Solar tiles are to lie on top of a boat model's outrigger arm, which is two parallel 50 mm aluminium tubes, 132 mm apart. From the root flange the tubes run level for 168 mm, turn down 45° on a 50 mm centre-line radius, run 52 mm, turn another 45° and drop into a 75 mm float. The float's axis is 255 mm out from the flange and 137 mm below the tubes' level axes. The tiles are 122 mm wide across the arm; three are flat and one bends over the first elbow. Their single 3.5 mm lead goes down under the first tile, centred 45 mm from the flange. A second sheet covers the tubes from below. Water that gets inside the arm's covering must drain. A hand may press between the tubes with 50 N. Four arms a year.

The tiles need one smooth surface across both tubes, so I lay a single 1 mm 5052 sheet over them. It is 132 mm wide: its long edges fall on the tubes' crests, where they can be welded, and the tiles keep 5 mm of margin at each side.

Both bends are rolled to a 75 mm inside radius, the elbows' 50 mm plus the tube's 25 mm, so the sheet follows the tubes all the way. The level part stays flat for 168 mm, room for two tiles before the bend.

At the foot the sheet stops 1.5 mm above the float. Closing that joint would trap water; the slot lets the space inside flood and drain. One 4 mm hole, 45 mm from the flange, takes the tiles' lead and is hidden by the first tile.

A 50 N press in the middle of the 132 mm span, spread over as much length, gives about 75 MPa. The sheet's outer edges are broken by 0.2 mm. The hole is drawn with a sharp rim: deburr it on both faces before the sheet is welded on, as its underside is then out of reach.

CAD program (build123d, mm):

```python
"""Arm top skin.

x runs outboard from the boat's centre line, with the root flange's face at x = 103.
z runs up from the keel, with the tubes' level axes at z = 285; y = 0 is midway between the tubes.
"""

from math import cos, radians, sin, sqrt, tan
from build123d import *

EDGE_BREAK = 0.2  # brushed onto the cut edges of large sheets that a hand meets
ARM_TILE_XS = (148, 209)
TILE_LEAD_D = 4
ARM_Z = 285
ARM_D = 50
ARM_SPREAD = 132
ARM_SKIN = 1
ROOT_X = 103
ROOT_TUBE = 168
SLANT_TUBE = 52
ELBOW_R = 50
ELBOW = 45
SHOULDER = Pos(ROOT_X + ROOT_TUBE, 0, ARM_Z - ELBOW_R)  # the centre of the upper bend
KNEE_X = ROOT_X + ROOT_TUBE + ELBOW_R * tan(radians(ELBOW / 2))
SLANT_RUN = (SLANT_TUBE + 2 * ELBOW_R * tan(radians(ELBOW / 2))) * cos(radians(ELBOW))
FLOAT_X, KNEE_Z = KNEE_X + SLANT_RUN, ARM_Z - SLANT_RUN
FLOAT_Z = 148
FLOAT_D = 75
SKIN_DRAIN = 1.5  # between the skins and the float: the room between the skins floods and drains
CUT = Mode.SUBTRACT


def station(y):
    """The plane across the ship at y; it has x and z as its axes and faces aft."""
    return Plane.XZ.offset(-y)


def rounded(points, radii):
    """The edges of a polyline whose inner corners have these radii."""
    points, edges = [Vector(*p) for p in points], []
    start = points[0]
    for before, corner, after, radius in zip(points, points[1:], points[2:], radii):
        back, on = (before - corner).normalized(), (after - corner).normalized()
        if back.dot(on) < -0.999999:
            continue
        half = radians(back.get_angle(on)) / 2
        first, last = (corner + way * (radius / tan(half)) for way in (back, on))
        if (first - start).length > 1e-6:
            edges.append(Edge.make_line(start, first))
        if radius:
            middle = corner + (back + on).normalized() * (radius / sin(half) - radius)
            edges.append(Edge.make_three_point_arc(first, middle, last))
        start = last
    return edges + [Edge.make_line(start, points[-1])]


def outline(points, radii=()):
    """A face within the points; radii round the corners from the second point on."""
    face = Face(Wire(rounded([*points, points[0]], [*radii, *[0] * len(points)])))
    return face if face.normal_at().Z > 0 else -face


def sheet_section(points, thickness, radius=None):
    """The section of a folded sheet. The points run along one face, with the metal on their left."""
    points = [Vector(*p) for p in points]
    ways = [(b - a).normalized() for a, b in zip(points, points[1:])]
    lefts = [Vector(-way.Y, way.X) for way in ways]
    other = [p + (a + b) * (thickness / (1 + a.dot(b))) for p, a, b in zip(points, lefts[:1] + lefts, lefts + lefts[-1:])]
    inside = [a.cross(b).Z > 0 for a, b in zip(ways, ways[1:])]
    radius = radius or thickness
    near, far = ([radius + thickness * (turn == outer) for turn in inside] for outer in (True, False))
    return outline(points + other[::-1], [*near, 0, 0, *far[::-1]])


def cut_edges(sheet, thickness):
    """Where a sheet's two faces meet its cut rim; round holes are left out."""
    normals = {}
    for face in sheet.faces():
        for edge in face.edges():
            normals.setdefault(edge, []).append(face.normal_at(edge @ 0.5))
    square = [edge for edge, ways in normals.items() if abs(ways[0].dot(ways[-1])) < 0.5]
    return [edge for edge in square if not edge.is_closed and abs(edge.length / thickness - 1) > 0.03]


def circles(plane, spots, diameter):
    with BuildSketch(plane) as sketch:
        with Locations(*spots):
            Circle(diameter / 2)
    return sketch.sketch


def arm_skin(side, brushed):
    """The skin over (1) or under (-1) the two tubes."""
    out, shift = side * ARM_D / 2, side * ARM_D / 2 * tan(radians(ELBOW / 2))
    foot = FLOAT_Z + sqrt(FLOAT_D**2 - ARM_D**2) / 2 + SKIN_DRAIN
    line = [(ROOT_X, ARM_Z + out), (KNEE_X + shift, ARM_Z + out), (FLOAT_X + out, KNEE_Z + shift), (FLOAT_X + out, foot)]
    with BuildPart() as skin:
        with BuildSketch(station(0)):
            add(sheet_section(line[::side], ARM_SKIN, ELBOW_R + out - ARM_SKIN * (side < 0)))
        extrude(amount=ARM_SPREAD / 2, both=True)
        if brushed:
            chamfer(cut_edges(skin, ARM_SKIN), EDGE_BREAK)
    return skin.part


def arm_tile_places():
    """The middle of each flat tile's underside, from the root out."""
    top = ARM_D / 2 + ARM_SKIN
    return [*[Pos(x, 0, ARM_Z + top) for x in ARM_TILE_XS], SHOULDER * Rot(0, ELBOW, 0) * Pos(SLANT_TUBE / 2 - 1, 0, ELBOW_R + top)]


brushed = True

with BuildPart() as skin:
    add(arm_skin(1, brushed))
    extrude(circles(Plane(arm_tile_places()[0]), [(0, 0)], TILE_LEAD_D), -ARM_SKIN, mode=CUT)

result = skin.part
```
